The container's rear wall has a window through which the picker drops fruit. Design the slide that shuts it, and that can be let down in its guides to open it.

Heights are from the underside of the container's rails, widths from the centreline. The window is 190 mm wide, from 386 to 726 mm. Plastic guides each side leave a groove 3 mm deep whose floors are 128 mm out; their lips begin at 107 mm. A sill at 55 mm stops the slide's descent, and the container's top is at 786 mm. A sprung 5 mm pin in one guide, 118 mm out on the right seen from outside, and 382 mm up, should hold the slide in both positions. A grip rib, 194 mm long, is welded on near the top.

Fruit presses on it with some 40 N. 100 a year.

It is lifted by hand all day and touches fruit, so 2 mm aluminium sheet suits: 0.6 kg, no paint to chip, and 1 mm of play in the groove. A flat laser-cut blank is all it takes.

The width of 254 mm leaves 1 mm at each groove's floor and covers the window by 32 mm a side. Shut, it reaches from 366 mm, 20 mm below the window, to the container's top.

Two holes meet the pin. The lower one, of 7 mm, is at 381 mm when shut, 1 mm under the pin's axis, so the slide hangs with the hole's upper edge on the pin. The other locks the slide when it is down. It is 9 mm wide and 312 mm higher, 1 mm more than the drop to the sill, so it then lies on the pin's axis and gives the pin 2 mm all round. A 7 mm hole just 311 mm higher would lie 1 mm under the axis, which is all the room that a 5 mm pin has in it, so with the slide a little to one side or the sill a little low the pin wouldn't drop in. With the slide a full 1 mm to one side, the 9 mm hole still lets the sill be 1.7 mm too high or too low.

Let down, its top stands at 475 mm and leaves 251 of the window's 340 mm open. The corners are rounded by 3 mm.

CAD program (FreeCAD, mm):

```python
"""Rear slide. It hangs on the plunger's pin over the rear window, or stands on the sill."""

import FreeCAD as App
import Part
from FreeCAD import Vector

T = 3
THIN = 2
BOX_H = 786
BOX_RAIL = 50
DOOR_HALF = 127
PLUNGER = (118, 382)
SILL_Z = BOX_RAIL + THIN + T
SLIDE_FOOT = 366


def holes(d, centres):
    return [Part.makeCylinder(d / 2, THIN + 2, Vector(x, -1, z), Vector(0, 1, 0)) for x, z in centres]


slide = Part.makeBox(2 * DOOR_HALF, THIN, BOX_H - SLIDE_FOOT, Vector(-DOOR_HALF, 0, SLIDE_FOOT))
corners = [e for e in slide.Edges if e.BoundBox.YLength > THIN / 2]
slide = slide.makeFillet(3, corners)
slide = slide.cut(holes(7, [(-PLUNGER[0], PLUNGER[1] - 1)]))  # hangs on the pin
slide = slide.cut(holes(9, [(-PLUNGER[0], PLUNGER[1] + SLIDE_FOOT - SILL_Z)]))  # on the pin's axis when the slide stands on the sill, with room for play

result = slide
Part.show(result)
```
